- Joins a humanoid robot's waist motor, the bearing above it and the pelvis. Datum: the motor's front face, z up, on the turning axis.
- Motor below: 70 mm across, with a 51 mm pilot 2 mm high. Six M3 threads and two 3 mm dowels lie on a 61 mm circle; the dowels stand out 3 mm.
- Bearing 60 × 76 × 8, from z = 9 to 17; this part holds its outer ring.
- A hub 64 mm across turns between z = 7 and 9.
- Pelvis deck: top at z = 14, 10 mm thick, with an 82 mm hole and eight M4 threads on a 91 mm circle.
- A flat ring, 70 to 102 mm across, clamps the bearing from z = 17 up; its screws go down into the deck.
- Loads: 55 N m of turning torque from the motor, 128 N m of tilting moment, 330 N of weight.
- 200 a year, indoors.

The motor has to hang below the deck while the bearing sits just above it, so the part becomes a stepped cup. All its fits are round and share one axis, which makes it a turned piece in 6061, drilled afterwards on the mill.

An 81.95 mm body drops into the deck's hole, and a 102 mm flange, 2.8 mm thick, rests on top. The floor is 6 mm thick, with a 51.05 mm bore for the motor's pilot. The M3 heads are sunk in it, clear of the hub. The two dowels carry the torque: 55 / 0.061 = 900 N each, or 100 MPa on the 3 × 3 mm that stands in the floor.

The bearing stands on a ledge at z = 9 in a 76 mm bore. The cup ends at 16.8, so the bearing is 0.2 mm proud and the clamp ring presses on it, not on the cup. Tilting adds about 4 × 128 / (8 × 0.091) = 700 N to the worst M4 screw, which is little for that size.

The model, in FreeCAD:

```python
"""Medium mounting ring."""

import math
import FreeCAD as App
import Part
from FreeCAD import Vector

SLIP = 0.05
LEAD_IN = 0.5
DOWEL_PLAY = 0.03  # in the holes for two dowels that stand across a pilot: it takes up the scatter of their distance
THREAD = {3: (3.4, 6), 4: (4.5, 7.5)}  # clearance hole, counterbore
Z = Vector(0, 0, 1)


def polar(radius, degrees):
    return radius * math.cos(math.radians(degrees)), radius * math.sin(math.radians(degrees))


def circle_of(count, pcd, start=90):
    return [polar(pcd / 2, start + 360 * k / count) for k in range(count)]


def rods(d, z0, z1, at):
    return [Part.makeCylinder(d / 2, z1 - z0, Vector(x, y, z0)) for x, y in at]


def bevelled(profile):
    """The points (radius, z) of a profile of corners (diameter, z) or (diameter, z, chamfer)."""
    points, corners = [Vector(p[0] / 2, 0, p[1]) for p in profile], []
    for k, p in enumerate(points):
        if len(profile[k]) > 2:
            for i in (-1, 1):
                way = (points[(k + i) % len(points)] - p).normalize()
                corners.append(p + way * profile[k][2])
        else:
            corners.append(p)
    return corners


def turned(profile):
    corners = bevelled(profile)
    face = Part.Face(Part.makePolygon(corners + corners[:1]))
    return face.revolve(Vector(0, 0, 0), Z, 360)


CLAMP_GAP = 0.2
LARGE_ROLLER = (60, 76, 8)  # crossed-roller bearing: bore, outside, width

# The medium module
D = 70  # housing
SEAT = 6  # thickness of the link's plate that it is screwed to
PILOT = 51
FACE = SEAT + 1
MOUNT = (3, 2.8, 6, 61)  # screws: d, grip, count, circle
PIN = (3, 61)  # two dowels through reducer, housing and seat: diameter, circle

WAIST_SINK = 14
WAIST_CUP = 82
WAIST_HUB = 10
WAIST_HUB_TOP = FACE + WAIST_HUB
OUTSIDE = 102
RING_SCREWS = (4, 8, 91)  # d, count, circle


def mounting_ring_profile():
    """The medium one is the waist's cup. It ends short of the bearing's outer ring."""
    pilot, race, top = PILOT + SLIP, WAIST_HUB_TOP - LARGE_ROLLER[2], WAIST_HUB_TOP - CLAMP_GAP
    return [(pilot, 0, LEAD_IN), (WAIST_CUP - SLIP, 0, LEAD_IN), (WAIST_CUP - SLIP, WAIST_SINK), (OUTSIDE, WAIST_SINK, 0.3), (OUTSIDE, top, 0.3),
            (LARGE_ROLLER[1], top, LEAD_IN), (LARGE_ROLLER[1], race), (D, race), (D, SEAT), (pilot, SEAT, 0.3)]


def mount_holes():
    d, grip, count, pcd = MOUNT
    hole, counterbore = THREAD[d]
    places = circle_of(count, pcd, 90 + 180 / count)
    return (rods(hole, -0.5, grip + 0.1, places)
            + rods(counterbore, grip, grip + SEAT, places)
            + rods(PIN[0] + DOWEL_PLAY, -0.5, SEAT + 0.5, circle_of(2, PIN[1])))


def ring_holes():
    d, count, pcd = RING_SCREWS
    return rods(THREAD[d][0], WAIST_SINK - 0.5, WAIST_HUB_TOP + 0.5, circle_of(count, pcd, 22.5))


def make_mounting_ring():
    plate = turned(mounting_ring_profile())
    for hole in mount_holes() + ring_holes():
        plate = plate.cut(hole)
    return plate


result = make_mounting_ring()
Part.show(result)
```
